Each arm of a vacuum glass lifter holds one suction pad out from a square frame. Take the pad's axis, square to the glass, as datum. The arm's centreline meets the frame's flat side 94 mm inboard, at 45°, and a round pad guide of 29.8 mm diameter passes through the arm at the datum. The outer end must accept an extension of 40 mm square tube at least 120 mm deep, held by a 12 mm pin that lies parallel to the glass, 55 mm from the arm's mouth. A pad carries 981 N, which with the extension may act 500 mm beyond the datum. The lifter works outdoors, and 1,200 arms are needed a year.

The extension decides the section. Tube of 50 mm with a 4 mm wall is 42 mm wide inside, so the 40 mm tube slides in with 1 mm a side and needs no separate socket. The arm runs 165 mm past the pad's axis; less the guide's radius, that leaves 150 mm for the extension.

The weak place is the 30 mm guide hole, which takes most of two walls. The section modulus there is about 4.7 cm³, and 981 N × 0.5 m gives 104 MPa. S355 has ample reserve, even before the welded-in guide helps.

The inner end is sawn at 45° and lies flat on the frame's side. The pin hole is 12.5 mm, so a coated arm still takes a 12 mm pin. One saw cut each end and three drilled holes through the tube are all the work, which suits stock tube.

The third hole is a drain. With the frame upright two of the arms point up at 45°, and without a drain the rain that enters the open mouth stands on the welded inner end as high as the pin hole, nearly 0.3 litre, where it rusts the tube from inside or splits it in a frost. So an 8 mm hole goes through the same two walls as the guide hole, 90 mm inboard of the datum and 12 mm off the centreline, toward the long point of the saw cut. Its edge keeps 7 mm from the saw cut to spare the weld, so about 0.02 litre stays behind until it dries: too shallow to split the tube, though it can still rust that end slowly. The stress there is about 68 MPa, less than at the guide.

The part in build123d (millimetres):

```python
"""Arm."""

from math import sqrt
from build123d import *

RING = 416
TUBE, TUBE_R, TUBE_WALL = 50, 6, 4
PAD_ALONG = 363  # the pad's axis along the frame's diagonal; the arm has one side on that diagonal
ARM_OUT = 165
ARM_IN = PAD_ALONG + TUBE / 2 - RING / sqrt(2)
SOCKET_PIN_AT, SOCKET_PIN_D = 110, 12.5  # for the 12 mm pin of a 40 mm square extension arm
GUIDE_D = 30
ARM_DRAIN_AT, ARM_DRAIN_D = (-90, 12), 8  # lets out rain when the arm points up; close to the saw cut, but clear of its weld


def tube_section(plane, width, height, wall, radius):
    with BuildSketch(plane) as section:
        RectangleRounded(width, height, radius)
        RectangleRounded(width - 2 * wall, height - 2 * wall, radius - wall, mode=Mode.SUBTRACT)
    return section.sketch


with BuildPart() as part:
    extrude(tube_section(Plane.YZ.offset(ARM_OUT), TUBE, TUBE, TUBE_WALL, TUBE_R), -(ARM_OUT + ARM_IN + TUBE))
    split(bisect_by=Plane((-ARM_IN, 0, 0), z_dir=(1, 1, 0)))
    Hole(GUIDE_D / 2)
    with Locations(ARM_DRAIN_AT):
        Hole(ARM_DRAIN_D / 2)
    with BuildSketch(Plane.XZ), Locations((SOCKET_PIN_AT, 0)):
        Circle(SOCKET_PIN_D / 2)
    extrude(amount=TUBE, both=True, mode=Mode.SUBTRACT)

result = part.part
```
